Pocket shears with a return spring need something to hold their handles shut. It hinges on one handle's end and hooks over the other's.

Origin at the hinge, z = 0 the middle plane of the tool:

- Hinge: a 1.6 mm hole along z, through an eye 5.6 mm thick.
- Seat on the other handle: 32 mm from the hinge, across an end that is 8 mm thick.
- Stowed: it swings forward along its own handle, which is 9 mm thick there, with a 0.5 mm nub on one side. It must stay put while the shears are used.
- The handles are 12 mm thick, and it shouldn't stand out beyond them.

The spring pulls on it with 4 N when latched. It is fitted by hand after the handles are finished, without tools or extra fasteners. It sees rain, sap and thousands of swings. 100,000 a year.

With only 4 N to hold, fitting stresses the latch far more than use does. So it is a loop of 1.5 mm stainless 301 spring wire, which resists rain and springs back after being spread over the eye. I estimate 670 MPa in that moment, still to be tested.

A forming machine bends it in one piece. The legs are 9 mm apart inside and 12 mm outside, so they straddle the handle and stay flush with its faces. Their ends turn in and reach about 1.5 mm into each side of the hinge hole, which replaces a pin. The cross bar is 32 mm from the hinge, where the seat is.

Each leg is bent 1.5 degrees closer than it sits. Over 32 mm that is 0.8 mm, so the legs pinch the handle lightly, and one clicks over the nub to stay stowed. The bends have a 3 mm radius at the wire's centre, 1.5 wire diameters inside.

The part in CadQuery (millimetres):

```python
"""Latch."""

import math
import cadquery as cq

WEB_HALF = 4.5
LATCH_REACH = 32
LATCH_KINK, LATCH_BOW = 10, 1.5
WIRE_D = 1.5
WIRE_BEND_R = 3
LATCH_END = 4
LEG_Z = WEB_HALF + WIRE_D / 2
LEG = [(0, 0, LEG_Z - LATCH_END), (0, 0, LEG_Z), (LATCH_BOW, -LATCH_KINK, LEG_Z), (0, -LATCH_REACH, LEG_Z)]
LATCH_PATH = [*LEG, *[(x, y, -z) for x, y, z in reversed(LEG)]]


def bent_wire(points, radius):
    """Polyline through the points with every inner corner rounded."""
    points = [cq.Vector(*p) for p in points]
    edges = []
    start = points[0]
    for before, corner, after in zip(points, points[1:], points[2:]):
        u = (before - corner).normalized()
        v = (after - corner).normalized()
        half = u.getAngle(v) / 2
        setback = radius / math.tan(half)
        arc_start = corner + u * setback
        arc_mid = corner + (u + v).normalized() * (radius / math.sin(half) - radius)
        arc_end = corner + v * setback
        edges.append(cq.Edge.makeLine(start, arc_start))
        edges.append(cq.Edge.makeThreePointArc(arc_start, arc_mid, arc_end))
        start = arc_end
    edges.append(cq.Edge.makeLine(start, points[-1]))
    return cq.Wire.assembleEdges(edges)


def make_latch():
    path = bent_wire(LATCH_PATH, WIRE_BEND_R)
    return (
        cq.Workplane("XY", origin=LATCH_PATH[0])
        .circle(WIRE_D / 2)
        .sweep(path, transition="transformed")
    )


result = make_latch()
```
